- Hangs a 40 kHz ultrasonic transducer under an analyzer's deck without passing its vibration on.
- Datum: the deck's underside, z up, on the transducer's axis.
- Deck: a 24 mm hole, and M3 threads on a 32 mm circle at 60°, 180° and 300°.
- Transducer: 20 mm in diameter, with a flange of 24.4 × 3 mm at its still point, centred at z −26.3. Its front part rises through the deck.
- It may touch only rubber: two O-rings, 20 × 2.5 mm, one on each side of the flange, each to be squeezed by about an eighth.
- A flat ring, 2 mm thick, closes the assembly from below and is drawn up by the same three screws.
- In use a tube is pressed down on the transducer with 10 N.
- 100 a year.

The transducer barely moves at its flange, so it is held there and nowhere else. The mount is a sleeve turned from 6061 bar, 38 mm in diameter and 30 mm long.

Its 21.5 mm bore leaves 0.75 mm round the transducer. From below, a seat of 25.4 mm takes the flange with 0.5 mm all round. The seat's depth sets the squeeze: flange and rings stack to 3 + 2 × 2.5 = 8 mm, and 7.4 mm of depth takes 0.3 mm from each ring, 12%. The flat ring bears on metal, so tightening the screws cannot change that. The middle of the seat falls at z −26.3, as asked.

A spigot of 23.9 mm, 3 mm high, centres the mount in the deck. The three screws run through its wall. That sets the outside diameter: 1.6 mm of metal stays between screw hole and seat, and 1.3 mm outside. The 10 N goes through the lower O-ring to the closing ring and its screws.

The model, in CadQuery:

```python
"""Transducer mount. It hangs under the deck, and holds the transducer by the flange at its node between two O-rings: no metal joins the two. z = 0 is the deck's underside."""

import cadquery as cq

MOUNT_D, MOUNT_L, MOUNT_BORE, MOUNT_SPIGOT, MOUNT_SEAT = 38, 30, 21.5, (24, 3), (25.4, 7.4)
CLEARANCE = {2: 2.4, 2.5: 2.9, 3: 3.4, 4: 4.5, 5: 5.5, 6: 6.6}

r, spigot, high = MOUNT_D / 2, MOUNT_SPIGOT[0] / 2 - 0.05, MOUNT_SPIGOT[1]
mount = (
    cq.Workplane("XZ")
    .polyline([
        (0, -MOUNT_L),
        (r - 0.3, -MOUNT_L),
        (r, 0.3 - MOUNT_L),
        (r, 0),
        (spigot, 0),
        (spigot, high - 0.4),
        (spigot - 0.4, high),
        (0, high),
    ])
    .close()
    .revolve(360, (0, 0), (0, 1))
    .faces("<Z")
    .workplane()
    .cboreHole(MOUNT_BORE, *MOUNT_SEAT)
    .copyWorkplane(cq.Workplane("XY"))
    .polarArray(32 / 2, 60, 360, 3)
    .hole(CLEARANCE[3])
)

result = mount
```
